Behind the crank of our bead mill stands an upright that carries the motor, the crankshaft's tail bearing and the rear of the shaft guide. Please design it; we need 300 a year.

Datum: the motor's flange face and the crank axis. The motor (IEC 71 B14, 6 kg) hangs forward of that face, 110 mm below the axis. It has a 70 mm spigot, 2.5 mm high, a 14 mm shaft, and four M6 threads on an 85 mm circle at 45°. It must shift 2 mm up or down to tension the belt. The pulleys start 16 mm behind the face; the belt runs from 18.5 to 27.5 mm, 25 mm to each side of centre.

The tail bearing is 35 mm outside, and lies 4 to 15 mm behind the face. It carries 630 N all round its outer ring; another bearing locates the shaft. The drive's plate is 161 mm below the axis, the 64 mm wide guide 75 mm above. Fixed spring holders, 28 mm across, stand just above the plate, 90 mm to each side, and the drive can sway 2.75 mm towards them.

Thickness and width come from the neighbours. The pulleys start at 16 mm, so the plate is 15 mm thick. The spring holders begin 76 mm from the middle; less 2.75 mm of sway, that allows 73 mm to each side, so the foot is 146 mm wide.

The motor's spigot sits in a slot 70.1 mm wide and 2.8 mm deep, which guides it straight up and down. The four screw slots also give 4 mm of travel. They are sunk 7 mm from behind, because washers on the surface would put the screw heads right beside the running belt. 8 mm of metal remains under them, and 5.2 mm where the spigot's slot reaches under their inner edges.

The bearing's bore goes straight through, without a shoulder, so that this bearing takes its place from the one that locates the shaft. It is bored to 34.97 mm H6: with the load going round, a loose ring would creep.

It is milled from 6061 plate. Screws and dowels enter the foot and head edges, which leaves both faces free for motor and belt.

The part in CadQuery (millimetres):

```python
"""Rear upright. Its front face takes the IEC 71 B14 flange."""

from math import cos, radians
import cadquery as cq

BASE_T = 8
FOOT_H = 32
FLOOR = FOOT_H + BASE_T
SPRING_L = 23
RETAINER_T = 3
SEAT_T = 2
DAMPER_H = RETAINER_T + SPRING_L + SEAT_T
SPRUNG_Z = FLOOR + DAMPER_H
FRAME_Z = SPRUNG_Z + BASE_T
BELT_C = 110
MOTOR_Z = FLOOR + 87
MOTOR_SPIGOT = 70
MOTOR_PCD = 85
MOTOR_TRAVEL, MOTOR_SINK, MOTOR_RECESS, MOTOR_HOLE = 4, (13, 7), 2.8, 25  # the motor slides in slots to tension the belt
CRANK_Z = MOTOR_Z + BELT_C
REAR_T = 15
REAR_W = 146
REAR_FOOT = 62
TAIL_OD = 35
HEAD_Z = FLOOR + 272
HEAD_W = 64
HEAD_SCREW_X = 22
DOWEL_D = 5
DOWEL_L = 16
DOWEL_IN = 12
EDGE_THREAD = 17
DOWEL_DEPTH = DOWEL_L / 2 + 2
SLIP = 0.1
RING_PRESS = 0.03
REAR_BORE = TAIL_OD - RING_PRESS
LEAD_IN = 0.6
PITCH = {3: 0.5, 4: 0.7, 5: 0.8, 6: 1, 8: 1.25, 10: 1.5}
CLEAR = {3: 3.4, 4: 4.5, 5: 5.5, 6: 6.6, 8: 8.2, 10: 10.5}

MOTOR_SCREWS = MOTOR_PCD * cos(radians(45))


def holes(plate, thick, xs, y, way, d, depth):
    """Holes in the middle of the edge at y, which faces way along y."""
    edge = cq.Workplane("XZ", origin=(0, y, thick / 2))
    return plate.copyWorkplane(edge).pushPoints([(x, 0) for x in xs]).circle(d / 2).cutBlind(way * depth)


def tapped(plate, thick, xs, y, way, d, depth):
    """Blind threads, drilled three pitches deeper."""
    plate = holes(plate, thick, xs, y, way, d, depth)
    return holes(plate, thick, xs, y, way, d - PITCH[d], depth + 3 * PITCH[d])


def upright(width, knee, thick, foot):
    """Lies flat, with its front face at z = 0; the crankshaft's bore is left out.

    y runs upward from the bench under the mill's feet, so the crank axis is at y = CRANK_Z = 237.
    """
    right = [(width / 2, FRAME_Z), (width / 2, knee), (HEAD_W / 2, HEAD_Z)]
    left = [(-x, y) for x, y in reversed(right)]
    plate = cq.Workplane("XY").polyline(right + left).close().extrude(thick)
    plate = tapped(plate, thick, (-foot, foot), FRAME_Z, -1, 6, EDGE_THREAD)
    plate = tapped(plate, thick, (-HEAD_SCREW_X, HEAD_SCREW_X), HEAD_Z, 1, 6, EDGE_THREAD)
    plate = holes(plate, thick, (0,), HEAD_Z, 1, DOWEL_D, DOWEL_DEPTH)
    return holes(plate, thick, (DOWEL_IN - foot, foot - DOWEL_IN), FRAME_Z, -1, DOWEL_D, DOWEL_DEPTH)


plate = (
    upright(REAR_W, MOTOR_Z + 35, REAR_T, REAR_FOOT)
    .copyWorkplane(cq.Workplane("XY", origin=(0, MOTOR_Z, REAR_T)))
    .hole(MOTOR_HOLE)
    .copyWorkplane(cq.Workplane("XY", origin=(0, CRANK_Z, REAR_T)))
    .cskHole(REAR_BORE, REAR_BORE + 2 * LEAD_IN, 90)
    .copyWorkplane(cq.Workplane("XY", origin=(0, MOTOR_Z, 0)))
    .slot2D(MOTOR_TRAVEL + MOTOR_SPIGOT + SLIP, MOTOR_SPIGOT + SLIP, 90)
    .cutBlind(MOTOR_RECESS)
)
for width, depth in ((CLEAR[6], REAR_T), MOTOR_SINK):
    plate = (
        plate.copyWorkplane(cq.Workplane("XY", origin=(0, MOTOR_Z, REAR_T)))
        .rarray(MOTOR_SCREWS, MOTOR_SCREWS, 2, 2)
        .slot2D(MOTOR_TRAVEL + width, width, 90)
        .cutBlind(-depth)
    )

result = plate
```
